Under a powder hopper hangs a feed pipe that comes off every day for cleaning. This part is the pipe's upper end: it seals against the hopper and also holds a rubber bellows.

Measured downward from the sealing face:

- **Hopper side:** a DIN 32676 flange of 119 mm, with a bore of 97 mm and a gasket whose bead lies on 110 mm. A sanitary clamp draws the flanges together on backs of 20° and reaches 6.2 mm below the face.
- **Bellows:** its cuff fits a neck of 100 mm, needs about 20 mm of length and is held by a band 10 mm wide. It must not touch the clamp.
- **Feed pipe:** 100 mm outside, 97 mm inside, continuing below.
- **Load:** the pipe's 3 N, up to 20 N from the powder and an estimated 17 N from the bellows.
- **Hygiene:** food powder inside, no step in the bore, wet wiping.

Sixty are needed a year.

Two joints share this short piece, a sanitary clamp and a rubber cuff, and their lengths add up to its own. I turn it from 316L hollow bar, because flange, back and neck must run true to each other.

- **Length, 28.6 mm:** the clamp takes 6.2 mm, a gap 2.5 mm and the cuff 19.9 mm. The hose clamp's whole band therefore presses on the turned neck, above the weld to the feed pipe.
- **Flange:** 119 mm across, 2.85 mm thick at the rim, with the 20° back on which the clamp wedges. A half-round groove of 1.6 mm radius on 110 mm takes the gasket's bead and centres the joint.
- **Neck:** 100 mm outside with a 1.52 mm wall. Its bore of 97 mm runs on flush into the pipe, so no ledge holds powder.

The load decides nothing: 40 N on 470 mm² of wall is 0.09 MPa.

CAD program (build123d, mm):

```python
"""Pipe ferrule, drawn upside down: the sealing face lies at z = 0, and +z runs down toward the feed pipe."""

from math import radians, tan
from build123d import *

THIN = 1.52
NECK_R = 50
FERRULE_R = 59.5
FERRULE_LIP = 2.85
FERRULE_TAPER = 20
BEAD_R = 55
BEAD = 1.6
PIPE_FERRULE_L = 28.6
CUT = Mode.SUBTRACT


def outline(*points):
    """A polygon; a third number rounds that corner."""
    flat = [p[:2] for p in points]
    if sum(a[0] * b[1] - b[0] * a[1] for a, b in zip(flat, flat[1:] + flat[:1])) < 0:
        flat.reverse()
    with BuildSketch() as section:
        Polygon(*flat, align=None)
        for x, y, radius in (p for p in points if len(p) == 3):
            fillet(section.vertices().sort_by_distance((x, y, 0))[0], radius)
    return section.sketch


def ferrule_back(r):
    return FERRULE_LIP + (FERRULE_R - r) * tan(radians(FERRULE_TAPER))


length = PIPE_FERRULE_L

with BuildPart() as part:
    with BuildSketch(Plane.XZ):  # DIN 32676: flange 119, 20 degree back, gasket groove on 110
        add(outline((NECK_R - THIN, 0), (FERRULE_R, 0), (FERRULE_R, FERRULE_LIP, 0.8), (NECK_R, ferrule_back(NECK_R), 2), (NECK_R, length), (NECK_R - THIN, length)))
        with Locations((BEAD_R, 0)):
            Circle(BEAD, mode=CUT)
    revolve(axis=Axis.Z)

result = part.part
```
